This is the stationary housing of a robot joint reducer; 2,000 are needed a year, and it passes up to 15,680 N m of torque, 7,000 N m of tilt and 19.6 kN of thrust to the arm. Measured from its output end, it locates two bearing outer rings, 254 mm across and 16 mm wide, whose inner faces stand at 33 and 67 mm, and between them forty 10 mm pins on a 229 mm circle, which lobed discs press outwards and sideways; backlash allows pins and bearings only about 0.013 mm of position error. It takes a 265 × 10 mm shaft seal at that end, the arm's 284 mm bore seated at 23 mm, a motor adapter with a 277 mm bore seated at 65 mm and sealed against grease, 18 M12 through screws and two 10 mm dowels on a 304 mm circle, and a hoist's M12 eyes.

The shape is a thick ring with a flange, so I cast it in ductile iron: the casting gives the flange cheaply, and the iron is strong enough to seat the pins directly. Turning and drilling follow.

The flange is 325 mm across and 42 mm thick. Two M12 lifting threads stand opposite each other on the bolt circle. They don't take a common DIN 580 eye: its 30 mm collar needs 15 mm from the thread's axis and its 54 mm ring 27 mm to turn, but the pilot stands 13.5 mm away and 23 mm high. So for lifting, each thread gets an M12 stud with a steel sleeve, 20 mm across and 25 mm long, and a DIN 582 eye nut tightened on top, 2 mm above the pilot; these eyes are to be pulled straight up only, from a beam. Studs, sleeves and eye nuts are lifting gear and come off before the motor adapter goes on, so the case itself has only the threads.

Between the bearing shoulders the bore is 230 mm, so each pin sits 4.5 mm deep, just under half, and its other side is free for the discs. The seats are drilled in full wall before the bore is opened, then ground in one holding with both bearing seats. That is how the 0.013 mm is reached. Undercuts at both shoulders let the wheel run out.

The 277 mm pilot has a groove for a 3.5 mm O-ring, with edges broken by 0.3 mm. Behind it 8.8 mm of wall remains over the bearing seat.

The part in FreeCAD (millimetres):

```python
"""Case, output end down. That end lies at z = 5, so heights here are 5 more than those measured from it."""

from math import cos, radians, sin

import FreeCAD as App
import Part
from FreeCAD import Vector

CHAMFER = 0.5  # lead-in and edge break
PRESS = 0.02  # interference of bearing rings
UNDERCUT_L, UNDERCUT_DEPTH = 2, 0.3  # the grinding wheel's run-out at a shoulder
PINS = 40
PIN_CIRCLE_R = 114.5
PIN_SEAT_D = 10  # H5, ground in one holding with the bearing seats
MESH_W = 34  # between the case's bearing shoulders
LOBE_PHASE = 90  # a quarter pitch, so that the same disc turned over is the opposed one
MAIN_OD = 254
MAIN_W = 24
MAIN_HOUSING_D = MAIN_OD - PRESS
SHOULDER_Z = 14
MESH_Z0 = SHOULDER_Z + MAIN_W
MESH_Z1 = MESH_Z0 + MESH_W
FLANGE_D, FLANGE_T, FLANGE_TOP = 325, 42, 70
FLANGE_BOTTOM = FLANGE_TOP - FLANGE_T
PILOT_D, CASE_TOP = 277, 93  # h7, centres the motor adapter
PILOT_LEAD = (1.5, 2.5)
ORING_BORE, ORING_CORD = 271.5, 3.5  # as stretched into its groove
ORING_Z, ORING_GROOVE_W = 78.5, 4.5
ORING_EDGE = 0.3  # both edges of the groove are broken, for the ring and the hand
LOW_PILOT_D, LOW_PILOT_Z = 284, 13.5  # h7
SKIRT_D, CASE_BOTTOM = 278, 5
CASE_BORE = 230
SEAL_OD = 265
SEAL_W = 10
SEAL_LEAD = 1.2
BOLTS, BOLT_HOLE_D, BOLT_CIRCLE_R = 18, 13, 152  # M12 screws of the host, PCD 304
LIFT_ANGLES, LIFT_D, LIFT_DRILL, LIFT_DEPTH = (30, 210), 12, 10.2, 24  # M12, for a stud with a 25 mm sleeve and an eye nut above the pilot
CASE_DOWEL_ANGLES, CASE_DOWEL_D = (50, 130), 10  # H8
MARK_W, MARK_IN_R, MARK_DEPTH, MARK_CORNER = 21, 149, 1, 3.5  # marking recess
CARRIER_TURN = -76.5  # this angle and the next only set where the pin seats stand round the case
CRANK_TURN = -90
PIN_TURN = CARRIER_TURN + (CRANK_TURN - CARRIER_TURN - LOBE_PHASE) / PINS


def polar(r, angle):
    return (r * cos(radians(angle)), r * sin(radians(angle)))


BOLT_SPOTS = [polar(BOLT_CIRCLE_R, k * 360 / BOLTS) for k in range(BOLTS)]
LIFT_SPOTS = [polar(BOLT_CIRCLE_R, a) for a in LIFT_ANGLES]
CASE_DOWEL_SPOTS = [polar(BOLT_CIRCLE_R, a) for a in CASE_DOWEL_ANGLES]


def revolved(points):
    """A half section (radius, height), revolved about z."""
    corners = [Vector(r, 0, z) for r, z in points]
    face = Part.Face(Part.makePolygon(corners + corners[:1]))
    return face.revolve(Vector(0, 0, 0), Vector(0, 0, 1), 360)


def undercut(r, z, along, into):
    """From a seat of radius r to its shoulder at z. along: the way the seat runs from the shoulder; into: -1 on a shaft, 1 in a bore."""
    floor = r + into * UNDERCUT_DEPTH
    return [(r, z + along * UNDERCUT_L), (floor, z + along * UNDERCUT_L / 2), (floor, z)]


def hole_cutter(*steps):
    """A through hole down from z = 0, chamfered at both ends. Steps are (diameter, depth)."""
    points, top = [(0, 0), (steps[0][0] / 2 + CHAMFER, 0)], CHAMFER
    for d, depth in steps:
        points += [(d / 2, -top), (d / 2, -depth)]
        top = depth
    r = points[-1][0]
    points[-1:] = [(r, CHAMFER - top), (r + CHAMFER, -top), (0, -top)]
    return revolved(points)


def cut_holes(shape, spots, z, cutter):
    return shape.cut([cutter.translated(Vector(x, y, z)) for x, y in spots])


def case_outside():
    """From the lower end up to the top face, without the O-ring groove."""
    pilot, skirt, low, flange = PILOT_D / 2, SKIRT_D / 2, LOW_PILOT_D / 2, FLANGE_D / 2
    return [(skirt - 1, CASE_BOTTOM), (skirt, CASE_BOTTOM + 1), (skirt, LOW_PILOT_Z - (low - skirt)), (low, LOW_PILOT_Z), (low, FLANGE_BOTTOM),
            (flange - CHAMFER, FLANGE_BOTTOM), (flange, FLANGE_BOTTOM + CHAMFER), (flange, FLANGE_TOP - CHAMFER), (flange - CHAMFER, FLANGE_TOP),
            (pilot, FLANGE_TOP), (pilot, CASE_TOP - PILOT_LEAD[1]), (pilot - PILOT_LEAD[0], CASE_TOP)]


def case_inside():
    """From the top face down to the lower end."""
    seat, bore, seal, seal_top = MAIN_HOUSING_D / 2, CASE_BORE / 2, SEAL_OD / 2, CASE_BOTTOM + SEAL_W
    return [(seat + CHAMFER, CASE_TOP), (seat, CASE_TOP - CHAMFER), *undercut(seat, MESH_Z1, 1, 1), (bore, MESH_Z1), (bore, MESH_Z0),
            *undercut(seat, MESH_Z0, -1, 1)[::-1], (seat, seal_top + CHAMFER), (seat + CHAMFER, seal_top), (seal, seal_top), (seal, CASE_BOTTOM + SEAL_LEAD), (seal + CHAMFER, CASE_BOTTOM)]


case = revolved(case_outside() + case_inside())

groove_r, groove_top = ORING_BORE / 2, ORING_Z + ORING_GROOVE_W
case = case.cut(revolved([(groove_r, ORING_Z), (groove_r + ORING_CORD, ORING_Z), (groove_r + ORING_CORD, groove_top), (groove_r, groove_top)]))
groove = [e for e in case.Edges
          if isinstance(e.Curve, Part.Circle)
          and abs(e.Curve.Radius - PILOT_D / 2) < 0.01
          and ORING_Z - 0.1 < e.CenterOfMass.z < groove_top + 0.1]
case = case.makeChamfer(ORING_EDGE, groove)

# The first seat is made at -x, so that its seam falls in the open bore
pin_seat = Part.makeCylinder(PIN_SEAT_D / 2, MESH_W, Vector(-PIN_CIRCLE_R, 0, MESH_Z0))
case = case.cut([pin_seat.rotated(Vector(0, 0, 0), Vector(0, 0, 1), 180 + PIN_TURN + k * 360 / PINS) for k in range(PINS)])

case = cut_holes(case, BOLT_SPOTS, FLANGE_TOP, hole_cutter((BOLT_HOLE_D, FLANGE_T)))
case = cut_holes(case, CASE_DOWEL_SPOTS, FLANGE_TOP, hole_cutter((CASE_DOWEL_D, FLANGE_T)))
case = cut_holes(case, LIFT_SPOTS, FLANGE_TOP, hole_cutter((LIFT_D, LIFT_DEPTH), (LIFT_DRILL, FLANGE_T)))

mark = Part.makeBox(MARK_W, MARK_W, MARK_DEPTH, Vector(-MARK_W / 2, -MARK_IN_R - MARK_W, FLANGE_TOP - MARK_DEPTH))
mark = mark.makeFillet(MARK_CORNER, [e for e in mark.Edges if e.BoundBox.ZLength > MARK_DEPTH / 2])
case = case.cut(mark)

result = case
Part.show(result)
```
